Cross-piece of an adjustable paint roller frame. Two flat bars slide in it to suit the cover's length. Distances run from its middle and from the cover's axis.

- Bars: 18 × 6 mm, top face 101 mm above the axis, inner ends at 86 mm when set for the longest cover.
- Each bar is clamped from above by an M6 stud with a 16 mm washer. The stud stands at 119 mm and must reach at least 43 and 134 mm.
- Each bar turns down into a leg, whose inner face comes in to 155.5 mm.
- Two 12 mm round 6061 aluminium bars join the back, centred 98 mm above the axis, straight from 135 to 152 mm.
- Load per side: 50 N upward at 221.5 mm, and 100 N outward at the axis.
- The bars must not twist, and the user must see that both are set alike.
- Wet paint, daily rinsing.
- 20,000 a year.

The bars need a straight guide of constant section, so I extrude it in 6061-T6, which also welds to the round bars behind. The section is a channel 24 × 12 mm, open below, so that each bar's bend can drop out of it when the bar is far in. Its walls stand 18.6 mm apart, which leaves 0.6 mm of play for the bars after welding. The 3 mm web gives each bar a flat face to be drawn against.

I saw it to 305 mm. Its ends then lie at 152.5 mm, 3 mm short of the legs at their innermost. Two slots 6.6 mm wide run from 34 to 138 mm, so a 6 mm stud travels from 37 to 135 mm, past both limits asked. Three shallow marks beside each slot, 25.4 mm apart, let the user compare the two sides. Slots and marks are milled in one set-up.

The model, in OpenSCAD:

```openscad
// Track.

$fn = 96;

TRACK_L = 305;
TRACK_W = 24;
TRACK_H = 12;
WEB = 3;
TRACK_PLAY = 0.6; // room for the arms after welding; the channel is open below
LINE_DROP = 7.5;
LINE_DEPTH = 0.3;
SLOT_W = 6.6;
SLOT_IN = 34;
SLOT_OUT = 138;
TICKS = 3;
TICK_FIRST = 61;
TICK_PITCH = 25.4;
TICK_Y = -7;
TICK_L = 4;
TICK_DEPTH = 0.4;
TICK_X = [for (side = [-1, 1], i = [0 : TICKS - 1]) side * (TICK_FIRST + i * TICK_PITCH)];
BAR_W = 18;
CORNER_R = 0.8;
eps = 0.01;

// A channel, its top at 0, with a fine line along each side.
module track_section() {
    out = TRACK_W / 2;
    inside = (BAR_W + TRACK_PLAY) / 2;

    difference() {
        offset(r = CORNER_R) offset(delta = -CORNER_R)
            polygon([
                [-out, 0], [-out, -TRACK_H], [-inside, -TRACK_H], [-inside, -WEB],
                [inside, -WEB], [inside, -TRACK_H], [out, -TRACK_H], [out, 0]
            ]);

        for (side = [0, 1])
            mirror([side, 0])
                polygon([
                    [out, 0.6 - LINE_DROP], [out - LINE_DEPTH, -LINE_DROP], [out, -0.6 - LINE_DROP],
                    [out + eps, -0.6 - LINE_DROP], [out + eps, 0.6 - LINE_DROP]
                ]);
    }
}

module track() {
    rotate([90, 0, 90])
        linear_extrude(TRACK_L, center = true)
            track_section();
}

module slots() {
    for (side = [-1, 1])
        translate([side * (SLOT_IN + SLOT_OUT) / 2, 0, -WEB - eps])
            linear_extrude(WEB + 2 * eps)
                hull()
                    for (end = [-1, 1])
                        translate([end * (SLOT_OUT - SLOT_IN - SLOT_W) / 2, 0])
                            circle(d = SLOT_W);
}

tick_w = 2 * TICK_DEPTH + 0.04;

module ticks() {
    for (x = TICK_X)
        hull()
            for (end = [-1, 1])
                translate([x, TICK_Y + end * TICK_L / 2, -TICK_DEPTH])
                    cylinder(h = TICK_DEPTH + eps, r1 = tick_w / 2 - TICK_DEPTH, r2 = tick_w / 2 + eps);
}

difference() {
    track();
    slots();
    ticks();
}
```
